A pocket drone, at most 115 x 95 x 15 mm, needs its upper body: 50,000 a year, from a mould with no more than three side slides. Measure from the centre of the drone's underside, y rearward. The lower body, 82.9 x 99.9, nests inside. Its four duct rings end at z 8.9 with a bore radius of 18.4, at (±21.75, ±30), and 35.7 mm propellers turn above them, up to z 12.93. A battery tray reaches z 11.9. The battery's plug on the board, at (-35.6, 0) with its top at z 4.95, must not work loose. Screws of 1.4 mm rise to z 9.5 at (±37.5, ±13) and (0, ±39), through a board with its top at z 3.8. The front shows a 6.2 lens ring at z 6.5 and lamp windows of 1.7 x 3.9 at x ±10. The rear has a port 9.3 x 3.6 at z 5.4 and a 2.6 mm button at x 8.3, z 4.6; a tongue of the lower body, 23 wide at its top at z 4.6, closes both from below. Each long side takes a vented panel, 34 x 12 x 1.

The propellers reach z 12.93, so the deck's top is set at 13 mm. The lower body, 0.1 mm of play and the walls give an outline of 102 x 85 mm. The part is injection moulded in ABS with 0.95 mm walls, as thin as I trust to fill, because every gram has to fly. Outside each duct mouth, though, the rim is solid, 2.3 to 3.3 mm thick at z 9, since a core between lip and outer wall would be under 0.4 mm thick at its narrowest. These four rims cool last and may sink, so the gates belong close to them.

Each duct mouth starts at z 9 and opens through a 3.6 mm lip radius to 39.3 mm across, so that air enters round a curve and not over a sharp edge.

The slides go to the two panel recesses and the front openings. That leaves none for the rear, so port and button hole run out into a notch that is open at the bottom.

Six bosses hang from the deck to the board. They are 3 mm across with 1.1 mm pilot holes, which leaves 0.95 mm of wall and gives the screws just over 4 mm of full thread. A ledge 0.95 mm thick backs the rim and tabs of each side panel. A 1.3 mm pin under the deck ends 0.25 mm above the battery's plug and keeps it in.

CAD program (build123d, mm):

```python
"""Shell."""

import math
from functools import cache
from build123d import *

WIDTH, LENGTH, HEIGHT, CORNER_R, EDGE_R = 85, 102, 13, 21, 0.3
WALL, ROOT_R = 0.95, 0.3  # the thinnest wall that ABS safely fills
WALL_DRAFT, POST_DRAFT, SHUT_DRAFT = 0.6, 1, 4
NEST_GAP = 0.1  # round the base, inside the shell
DECK_Z = HEIGHT - WALL
SIDE_BAY, END_BAY = 48, 33  # width of the hollows under the deck, between the ducts
ROTOR_X, ROTOR_Y = 21.75, 30
DUCT_R, MOUTH_R, BELL_Z, LIP_Z, LIP_R = 18.3, 19.65, 9, 10.3, 3.6
AXIS_Z = 4.2  # where a duct's bore is narrowest; it widens with draft above and below
PANEL_W, PANEL_T, TAB_END, TAB_H, PANEL_GAP = 20, 1, 17, 7.8, 0.1
LEDGE_T, LEDGE_LAP, LEDGE_Z, LEDGE_LIP = 1, 1, 4.3, 0.55  # the shell's ledge behind the panel's rim and tabs
LENS_Z = HEIGHT / 2
BEZEL_D = 6.2
LAMP_X, GUIDE_W, GUIDE_H, GUIDE_R = 10, 1.7, 3.9, 0.3
BOARD_Z, BOARD_T = 3, 0.8
BOARD_TOP = BOARD_Z + BOARD_T
EAR_SCREW_X, EAR_SCREW_Y, END_SCREW_Y = 37.5, 13, 39
FRONT_SCREW = (0, -END_SCREW_Y)
SCREWS = [(sx * EAR_SCREW_X, sy * EAR_SCREW_Y) for sx in (1, -1) for sy in (1, -1)] + [(0, END_SCREW_Y), FRONT_SCREW]
BOSS_D, PILOT_D, PILOT_TOP = 3, 1.1, 11.2
BATTERY_SOCKET_AT = (-35.6, 0)
BATTERY_SOCKET_H = 0.7
USB_H = 3.26
PORT_W = 9.3
PORT_H = 3.6
PORT_R = 0.9
SWITCH_H = 1.6
PORT_Z, BUTTON_Z = BOARD_TOP + USB_H / 2, BOARD_TOP + SWITCH_H / 2  # in line with the USB socket and the switch, which stand on the board
TONGUE_W, TONGUE_Y = 23, LENGTH / 2 - WALL - NEST_GAP  # the base's tongue forms both openings up to the button's axis
BUTTON_X = 8.3
BUTTON_D = 2.6
BUTTON_PLAY = 0.2
STIFFENER_T = 0.45
KEEPER_D, KEEPER_Z = 1.3, BOARD_TOP + BATTERY_SOCKET_H + STIFFENER_T + 0.25  # a pin under the deck keeps the plug in
CORNERS = [("front left", 1, -1), ("rear left", 1, 1), ("rear right", -1, 1), ("front right", -1, -1)]
DUCTS = [(sx * ROTOR_X, sy * ROTOR_Y) for _, sx, sy in CORNERS]
ON_FLOOR = (Align.CENTER, Align.CENTER, Align.MIN)


def lean(height, angle=WALL_DRAFT):
    return height * math.tan(math.radians(angle))


def level(z):
    return Plane.XY.offset(z)


def side_wall(side):
    """The inner face of a long wall: x along it, y up, z outward."""
    return Plane((side * (WIDTH / 2 - WALL), 0, 0), x_dir=(0, side, 0), z_dir=(side, 0, lean(1)))


def rear_wall(x=0, y=TONGUE_Y, z=BUTTON_Z):
    return Plane((x, y, z), x_dir=(-1, 0, 0), z_dir=(0, 1, 0))


def front_wall(y, x=0):
    return Plane((x, y, LENS_Z), x_dir=(1, 0, 0), z_dir=(0, -1, 0))


def plan(inset):
    with BuildSketch() as outline:
        RectangleRounded(WIDTH - 2 * inset, LENGTH - 2 * inset, CORNER_R - inset)
    return outline.sketch


def hull(inset, top):
    """The body's outline, set in by inset, from the floor up to top, with draft."""
    with BuildPart() as solid:
        extrude(plan(inset), amount=top, taper=WALL_DRAFT)
    return solid.part


def turned(profile):
    """A solid of revolution about z from (radius, height) corners."""
    with BuildPart() as solid:
        with BuildSketch(Plane.XZ):
            Polygon(*profile, align=None)
        revolve(axis=Axis.Z)
    return solid.part


def ring_inside(z):
    return DUCT_R + lean(abs(z - AXIS_Z), POST_DRAFT)


def bell(grow=0):
    """The room in a duct's mouth; grown by a wall, the collar round it."""
    throat, lip = ring_inside(BELL_Z), ring_inside(LIP_Z)
    with BuildPart() as solid:
        with BuildSketch(Plane.XZ):
            with BuildLine():
                RadiusArc((lip + grow, LIP_Z), (MOUTH_R + grow, HEIGHT), LIP_R)
                Polyline((MOUTH_R + grow, HEIGHT), (0, HEIGHT), (0, BELL_Z), (throat + grow, BELL_Z), (lip + grow, LIP_Z))
            make_face()
        revolve(axis=Axis.Z)
    return solid.part


def panel_outline(grow=0):
    with BuildSketch() as outline:
        with Locations((PANEL_W / 2, HEIGHT / 2), (-PANEL_W / 2, HEIGHT / 2)):
            Ellipse(TAB_END - PANEL_W / 2 + grow, TAB_H / 2 + grow)
        with Locations((0, DECK_Z - PANEL_GAP + grow)):
            Rectangle(PANEL_W + 2 * grow, DECK_Z - PANEL_GAP + 4 * grow, align=(Align.CENTER, Align.MAX))
    return outline.sketch


def front_openings():
    with BuildSketch() as holes:
        Circle(BEZEL_D / 2 + PANEL_GAP)
        with GridLocations(2 * LAMP_X, 0, 2, 1):
            RectangleRounded(GUIDE_W + 2 * PANEL_GAP, GUIDE_H + 2 * PANEL_GAP, GUIDE_R + PANEL_GAP)
    return holes.sketch


def rear_openings():
    with BuildSketch() as holes:
        with Locations((0, PORT_Z - BUTTON_Z)):
            RectangleRounded(PORT_W, PORT_H, PORT_R)
        with Locations((-BUTTON_X, 0)):
            Circle((BUTTON_D + BUTTON_PLAY) / 2)
    return holes.sketch


def tongue_notch(depth):
    """What the shell's rear wall leaves free for the base's tongue, the port and the button."""
    with BuildPart() as notch:
        with BuildSketch(rear_wall(y=TONGUE_Y - WALL)):
            half, flare = TONGUE_W / 2 + NEST_GAP, lean(BUTTON_Z + 1, SHUT_DRAFT)
            Polygon((-half - flare, -BUTTON_Z - 1), (half + flare, -BUTTON_Z - 1), (half, PANEL_GAP), (-half, PANEL_GAP), align=None)
            add(rear_openings())
        extrude(amount=depth)
    return notch.part


@cache
def shell_room():
    """The hollow of the shell, round its collars and bosses."""
    with BuildPart() as room:
        with BuildSketch(level(BELL_Z)):
            Rectangle(2 * WIDTH, SIDE_BAY)
            Rectangle(END_BAY, 2 * LENGTH)
        extrude(amount=DECK_Z - BELL_Z, taper=2 * POST_DRAFT)
        with Locations(*DUCTS):
            add(bell(WALL), mode=Mode.SUBTRACT)
        Box(2 * WIDTH, 2 * LENGTH, BELL_Z, align=ON_FLOOR)
        add(hull(WALL, HEIGHT), mode=Mode.INTERSECT)
        with Locations(*SCREWS):
            mouth, rise = PILOT_D / 2 + 0.15, DECK_Z - BOARD_TOP
            add(turned([(mouth, BOARD_TOP), (BOSS_D / 2, BOARD_TOP), (BOSS_D / 2 + lean(rise), DECK_Z), (0, DECK_Z), (0, PILOT_TOP),
                        (PILOT_D / 2, PILOT_TOP), (PILOT_D / 2, BOARD_TOP + 0.3)]), mode=Mode.SUBTRACT)
        fillet([edge for edge in room.faces().sort_by(Axis.Z)[-1].edges() if edge.length > WALL], ROOT_R)
        with BuildSketch(side_wall(1).offset(WALL / 2), side_wall(-1).offset(WALL / 2)):
            window, end, slope = PANEL_W / 2 - LEDGE_LAP, TAB_END + LEDGE_LAP, lean(DECK_Z, POST_DRAFT)
            Polygon((0, HEIGHT), (0, DECK_Z - LEDGE_LIP), (window - slope, DECK_Z - LEDGE_LIP), (window, LEDGE_Z), (end, LEDGE_Z), (end + slope, HEIGHT), align=None)
            mirror(about=Plane.YZ)
        extrude(amount=-WALL / 2 - LEDGE_T, mode=Mode.SUBTRACT)
        with BuildSketch(level(KEEPER_Z)):
            with Locations(BATTERY_SOCKET_AT):
                Circle(KEEPER_D / 2)
        extrude(amount=HEIGHT - KEEPER_Z, taper=-WALL_DRAFT, mode=Mode.SUBTRACT)
    return room.part


@cache
def make_shell():
    with BuildPart() as shell:
        extrude(plan(0), amount=HEIGHT, taper=WALL_DRAFT)
        fillet(shell.edges().group_by(Axis.Z)[-1], EDGE_R)
        add(shell_room(), mode=Mode.SUBTRACT)
        with Locations(*DUCTS):
            add(bell(), mode=Mode.SUBTRACT)
        with BuildSketch(side_wall(1).offset(WALL - PANEL_T), side_wall(-1).offset(WALL - PANEL_T)):
            add(panel_outline(PANEL_GAP))
        extrude(amount=2 * WALL, mode=Mode.SUBTRACT)
        with BuildSketch(front_wall(WALL * 2 - LENGTH / 2)):
            add(front_openings())
        extrude(amount=3 * WALL, mode=Mode.SUBTRACT)
        add(tongue_notch(3 * WALL), mode=Mode.SUBTRACT)
    return shell.part


result = make_shell()
```
